The can is the body of a replaceable gas-drying cartridge. It holds a bed of beads and forces the gas through the bed's whole length. Heights run up from its lower, open end.

- Top: a brass plug, 27.7 mm across, enters by 4 mm and is soldered in; a 29 mm rim above it stops the can.
- Inside: a 0.5 mm screen under the plug, then a felt squeezed to 6.6 mm, then the beads. A lower felt fills the can up to 6.5 mm.
- Bottom: a drawn steel cap with a 29.2 mm bore reaches 6.9 mm up the outside. It must stay on against the felts' push, without crushing beads.
- Surroundings: a 34 mm bore, narrowing to 31 mm round the top 7.5 mm; the surrounding floor is 97.5 mm below the rim. Gas needs 28 mm² of passage outside the can.
- Bed: 43 cm³ or more.
- Wall load: the flow's pressure drop, and the hand's torque as the cartridge is screwed in or out by its can.
- 2,000 a year.

With the same high pressure inside and out, the can needs little strength. Even 5 N·m from the hand puts only about 8 MPa of shear in the wall. A 0.5 mm wall leaves the most room for beads. I saw it from soft DC01 steel tube and tin it, so that it solders easily and can be rolled without cracking.

At 29 mm outside it leaves 1 mm all round in the 31 mm bore, or 94 mm² for the gas. The 28 mm inside and 94 mm length leave 76 mm between the felts: 47 cm³ of bed.

The cap is held by a groove rolled through its skirt and the can together, after filling. It is centred 3.5 mm above the open end, with flanks at 30° and 1 mm radii. The groove goes in by about 0.75 mm and narrows the bore to 26.5 mm, which also pinches the felt's edge. It ends more than 1 mm below the beads, so rolling doesn't crush them.

The model, in build123d:

```python
"""Can. Thin tube; origin on the end that seats the cap"""

from math import radians, tan
from build123d import *

CAN_D, CAN_L, TIN = 29, 94, 0.5
CRIMP_Z, CRIMP_D, CRIMP_ANGLE, CRIMP_R = 3.5, 27.2, 30, 1  # groove rolled through cap and can, round the lower felt: height, root, flanks, radius
d = CAN_D
bottom = 0
top = CAN_L
root = CRIMP_D
crimp = CRIMP_Z

flank = (d - root) / 2 / tan(radians(CRIMP_ANGLE))
line = [(d / 2, bottom), (d / 2, crimp - flank), (root / 2, crimp), (d / 2, crimp + flank), (d / 2, top)]
with BuildPart() as wall:
    with BuildSketch(Plane.XZ) as section:
        Polygon(*line, *((r - TIN, z) for r, z in reversed(line)), align=None)
        fillet(section.vertices().sort_by(Axis.Y)[2:-2], CRIMP_R)
    revolve()

result = wall.part
```
